- Job: closes the front of a small drone's body and holds two headlights with their circuit board. 20,000 a year, used outdoors.
- Datum: x = 0 in the middle, y = 0 at the body's front joint with forward positive, z = 0 at the top of the lower shell.
- Shells above and below leave a band 12 mm high. Their outline is 64 mm wide at the joint and ends 11 mm ahead of it.
- Headlight lenses: eight-sided, 13 x 4.6 mm at the circuit board and narrowing forward by 0.6° a side, centred at x = ±21.5, z = 6. They go in from behind, and their fronts slant back 20° toward the sides. A shoulder 8 x 7.2 mm on each must not pass through.
- Circuit board: 52 x 8 x 1 mm, centred at z = 6, rear face at y = 0.1. Two 2 mm thread-forming screws, 6 mm long, come from behind at x = ±7.
- Two body screws, 2 mm, pass upward at x = ±27, y = -13. The upper frame has a slot there, 5.6 mm wide and 1.25 mm high.

The part is a shallow box with its open side to the rear, so I mould it in PC-ABS and draw it forward. The raised frame round each lamp runs back to y = 2, where it ends inside the flank. If it ended at y = 3, its rear end would stand up to 0.2 mm proud of the flank and catch in the cavity. The core carries the pins for both lamp windows. Each window is 0.08 mm larger than its lens all round, and the wall around it catches the lens's shoulder. With the board screwed on behind, the lenses are trapped and need no glue.

Two bosses, about 4 mm across at the board, stand on the front wall and take its screws in holes 5.9 mm deep.

No screw shows in front. Two tabs, 5.2 mm wide, reach back into the frame's slots, where the body screws clamp them. They taper for the mould and are 1.25 mm thick at the screws, which fills the slot. Their 2.2 mm holes lie across the draw, so they are drilled in a jig, which saves two slides.

CAD program (build123d, mm):

```python
"""Nose bezel, in the drone's own coordinates: forward is -y, the front joint lies at y = -81 and the top of the lower shell at z = 47."""

from math import radians, sin, tan
from build123d import *

SEAM_Z = 47
DECK_Z = 59
PLAN = [(16, -92, 14), (30, -87, 6), (37, -68), (38.5, -34), (32.5, -8), (32.5, 66), (39, 82, 3), (39.5, 112, 12), (34, 123, 8), (22, 127, 14)]
NOSE_Y = -81
LAMP_X, LAMP_Z, LAMP_W, LAMP_H, LAMP_ANGLE = 21.5, 53, 13, 4.6, 20
TOWERS = [(27, -68), (26.5, 106)]
LIGHT_SCREW_X, TAB_W, TAB_T = 7, 5.2, 1.25  # the front belly screws clamp the bezel's two tabs
LIGHT_BOARD = (52, 8, 1)
CUT, KEEP = Mode.SUBTRACT, Mode.INTERSECT
HERE = Location()


def pairs(half):
    """The points on both sides of the middle plane; for an outline, its whole."""
    return [*half, *[(-p[0], *p[1:]) for p in reversed(half)]]


def rect(u0, u1, v0, v1, r=0):
    return [(u0, v0, r), (u1, v0, r), (u1, v1, r), (u0, v1, r)]


def along(rows, x):
    """The value at x on the straight lines through rows of (x, value)."""
    a, b = next(((a, b) for a, b in zip(rows, rows[1:]) if x <= b[0]), rows[-2:])
    return a[1] + (b[1] - a[1]) * (x - a[0]) / (b[0] - a[0])


def corners(points):
    """Each corner with the ways to its two neighbours, and its radius."""
    flat = [Vector(p[0], p[1]) for p in points]
    return [(p, (flat[k - 1] - p).normalized(), (flat[(k + 1) % len(flat)] - p).normalized(), (*points[k], 0)[2]) for k, p in enumerate(flat)]


def inset(points, d):
    """The outline moved inward by d."""
    turn = 1 if sum(a[0] * b[1] - b[0] * a[1] for a, b in zip(points, [*points[1:], points[0]])) > 0 else -1
    out = []
    for p, back, on, r in corners(points):
        m, n = Vector(back.Y, -back.X) * turn, Vector(-on.Y, on.X) * turn
        q = p + (m + n) * (d / (1 + m.dot(n)))
        out.append((q.X, q.Y, r and max(r - d * (1 if on.cross(back).Z * turn > 0 else -1), 0.3)))
    return out


def space(u, v, w, axis):
    return Vector({"z": (u, v, w), "y": (u, w, v), "x": (w, u, v)}[axis])


def sketch(points, w, axis="z", at=HERE):
    """An outline of lines and corner arcs, square to an axis at w."""
    marks = []
    for p, back, on, r in corners(points):
        half = radians(back.get_angle(on)) / 2
        marks.append([space(q.X, q.Y, w, axis) for q in ([p + back * (r / tan(half)), p + (back + on).normalized() * (r / sin(half) - r), p + on * (r / tan(half))] if r else [p])])
    edges = []
    for mark, after in zip(marks, [*marks[1:], marks[0]]):
        edges += [Edge.make_three_point_arc(*mark)] if len(mark) == 3 else []
        edges.append(Edge.make_line(mark[-1], after[0]))
    return Face(Wire(edges)).moved(at)


def tiers(*levels, axis="z", at=HERE, mode=Mode.ADD):
    """Straight flanks through outlines, each given as (points, w)."""
    return loft([sketch(points, w, axis, at) for points, w in levels], ruled=True, mode=mode)


def pad(points, w0, w1, draft=0, axis="z", at=HERE, mode=Mode.ADD):
    """An outline extruded from w0 to w1; with draft it narrows on the way."""
    if draft:
        return tiers((points, w0), (inset(points, abs(w1 - w0) * tan(radians(draft))), w1), axis=axis, at=at, mode=mode)
    way = Plane(at).from_local_coords(space(0, 0, w1 - w0, axis)) - at.position
    return extrude(sketch(points, w0, axis, at), amount=abs(w1 - w0), dir=way.normalized(), mode=mode)


def turned(profile, u=0, v=0, axis="z", at=HERE, mode=Mode.ADD):
    """A profile of (radius, w) revolved about the axis through (u, v)."""
    face = Face(Wire.make_polygon([space(u + r, v, w, axis) for r, w in profile]))
    return revolve(face.moved(at), Axis(space(u, v, 0, axis), space(0, 0, 1, axis)).located(at), mode=mode)


def peg(u, v, w0, w1, d, draft=0, axis="z", at=HERE, mode=Mode.ADD):
    """A round boss or hole, d across at w0; with draft it narrows on the way."""
    return turned([(0, w0), (d / 2, w0), (d / 2 - abs(w1 - w0) * tan(radians(draft)), w1), (0, w1)], u, v, axis, at, mode)


def pilot(u, v, w0, w1, screw=2, axis="z"):
    """The blind hole of a thread-forming screw, with its lead-in."""
    r, way = 0.41 * screw, 1 if w1 > w0 else -1
    turned([(0, w0), (r + 0.25, w0), (r + 0.02, w0 + 0.3 * way), (r + 0.02 - 0.01 * abs(w1 - w0), w1), (0, w1)], u, v, axis, mode=CUT)


def band(wall, z):
    """The outline of the frame's flank at a height."""
    return inset(pairs(PLAN), wall + 0.5 * (z - SEAM_Z) / (DECK_Z - SEAM_Z))


def lamp(w, h):
    """The eight-sided outline of a headlight."""
    return [(u * (w / 2 - c), v * (h / 2 - e)) for u, v, c, e in ((1, -1, 0.35 * h, 0), (1, -1, 0, 0.35 * h), (1, 1, 0, 0.35 * h), (1, 1, 0.35 * h, 0), (-1, 1, 0.35 * h, 0), (-1, 1, 0, 0.35 * h), (-1, -1, 0, 0.35 * h), (-1, -1, 0.35 * h, 0))]


def lamp_face(side):
    """Where the headlight's slanted face lies, seen from the lamp's middle at y = 0."""
    return Pos(0, along([PLAN[0][:2], PLAN[1][:2]], LAMP_X), 0) * Rot(0, 0, side * LAMP_ANGLE)


drilled = True

back = NOSE_Y - 0.1
with BuildPart() as room:
    pad(rect(-27.6, 27.6, SEAM_Z + 1.3, DECK_Z - 1.3), back + 1, -95, 1, axis="y")
    pad(inset(pairs(PLAN), 2), 40, 65, mode=KEEP)
    for x in (LIGHT_SCREW_X, -LIGHT_SCREW_X):
        peg(x, LAMP_Z, -95, back - LIGHT_BOARD[2], 4.4, 1, axis="y", mode=CUT)
with BuildPart() as bezel:
    tiers((band(0, SEAM_Z), SEAM_Z), (band(0, DECK_Z), DECK_Z))
    pad(rect(-40, 40, SEAM_Z + 0.05, DECK_Z - 0.05), back, -95, 0.6, axis="y", mode=KEEP)
    for side in (1, -1):
        at = Pos(side * LAMP_X, 0, LAMP_Z)
        add(pad(lamp(19, 10.8), -83, -96, 2, axis="y", at=at, mode=Mode.PRIVATE) - pad(rect(-20, 20, -9, 9), -0.7, -15, axis="y", at=at * lamp_face(side), mode=Mode.PRIVATE))  # its rear end lies inside the flank, so that it leaves the cavity
    add(room.part, mode=CUT)
    pad(rect(-10.5, 10.5, 49.6, 56, 1), -93, -91.2, 3, axis="y", mode=CUT)
    for side in (1, -1):
        at = Pos(side * LAMP_X, 0, LAMP_Z)
        tiers((lamp(LAMP_W + 3.4, LAMP_H + 4), -0.8), (lamp(LAMP_W + 1.2, LAMP_H + 0.6), 0.4), axis="y", at=at * lamp_face(side), mode=CUT)
        pad(lamp(LAMP_W + 0.2, LAMP_H + 0.2), back + 1, -95, 0.6, axis="y", at=at, mode=CUT)
        pilot(side * LIGHT_SCREW_X, LAMP_Z, back - LIGHT_BOARD[2], -88, axis="y")
    for x, y in pairs(TOWERS[:1]):
        pad(rect(x - TAB_W / 2, x + TAB_W / 2, SEAM_Z - 0.13, SEAM_Z + TAB_T + 0.13), back - 0.5, y + 3, 0.55, axis="y")
        if drilled:
            peg(x, y, SEAM_Z - 1, SEAM_Z + 2, 2.2, mode=CUT)

result = bezel.part
```
